A position sensor has to hang beside a motor carriage, square to the travel. Datum: outer face of the carriage's side block (x 0), underside of its top plate (z 0), mid-length (y 0); in mm.

- Side block: its flat outer face is parallel to the travel, from z -2.3 down to -22; screw heads in it at y ±26.3 must stay reachable.
- Top plate: extends to x 14.2; clearance holes for M3 screws from above at x 9.7, y ±10, with 5 of screw reaching through.
- Sensor: 10 wide, 32 long, 25 g; back face at x 5.3. Two M3 screws at y ±9, z -12.05, pass through upright slots and reach 4 beyond its back.
- The sensor's top is at z -7.55 and may rise 1 when its ride height is set.
- Acceleration up to 60 m/s² unloaded.
- Make 300 a year.

The load is slight: 0.025 x 60 = 1.5 N. Alignment matters more, so the bracket takes its direction from the side block and not from screw clearance. Its back lies flat against that face over the full 32 mm length, which also leaves the block's screws free.

It is an L section milled from 6061-T6 in three set-ups and black anodised. The upright web fills the 5.3 mm between block and sensor and gives the sensor's screws 4 mm of thread. It reaches down to z -17.9, well past the screw holes.

The top flange is 14.2 mm wide and ends flush with the top plate. At 6 mm thick it takes the 5 mm of screw from above and still clears the sensor by 0.55 mm at its highest setting. All four holes are plain M3 threads, because the sensor's own slots provide the height adjustment.

CAD program (CadQuery, mm):

```python
"""Readhead bracket. The brief's datum lies at x 37.1, y 0, z 21.6 here; the axes point the same way."""

import cadquery as cq

M3 = (3, 0.5, 2.5, 3.4)
PLATEN_W = 49.8
PLATEN_H = 11.95
PLATEN_X = PLATEN_W / 2
FORCER_W = 50.4
FORCER_H = 21.6
BLOCK_W = 11.9
BLOCK_OUT = FORCER_W / 2 + BLOCK_W
PLATE_W = 76.2
SCALE_X = 72.3
SCALE_T = 1.5
FOIL_T = 0.1
HEAD_L = 32
HEAD_W = 10
RIDE = 0.4
HEAD_X, HEAD_LOW = SCALE_X - PLATEN_X, SCALE_T + FOIL_T + RIDE - PLATEN_H
HEAD_HOLES = 18
HEAD_HOLE_Z = 19.5
HANGER_FLANGE, HANGER_LOW = 6, 3.7  # readhead bracket; its back lies against the side block, which lines the head up with the travel
HANGER_IN, HANGER_OUT = BLOCK_OUT, PLATE_W - PLATEN_X
HANGER_T = HEAD_X - HEAD_W / 2 - HANGER_IN
HANGER_HOLE_X, HANGER_HOLES = 46.8, 20
HANGER_AT = [(HANGER_HOLE_X, side * HANGER_HOLES / 2) for side in (-1, 1)]

bracket = (
    cq.Workplane("XZ")
    .polyline([
        (HANGER_IN, HANGER_LOW),
        (HANGER_IN + HANGER_T, HANGER_LOW),
        (HANGER_IN + HANGER_T, FORCER_H - HANGER_FLANGE),
        (HANGER_OUT, FORCER_H - HANGER_FLANGE),
        (HANGER_OUT, FORCER_H),
        (HANGER_IN, FORCER_H),
    ])
    .close()
    .extrude(HEAD_L / 2, both=True)
    .copyWorkplane(cq.Workplane("XY", origin=(0, 0, FORCER_H)))
    .pushPoints(HANGER_AT)
    .hole(M3[0])
    .copyWorkplane(cq.Workplane("YZ", origin=(HANGER_OUT, 0, 0)))
    .pushPoints([(side * HEAD_HOLES / 2, HEAD_LOW + HEAD_HOLE_Z) for side in (-1, 1)])
    .hole(M3[0])
)

result = bracket
```
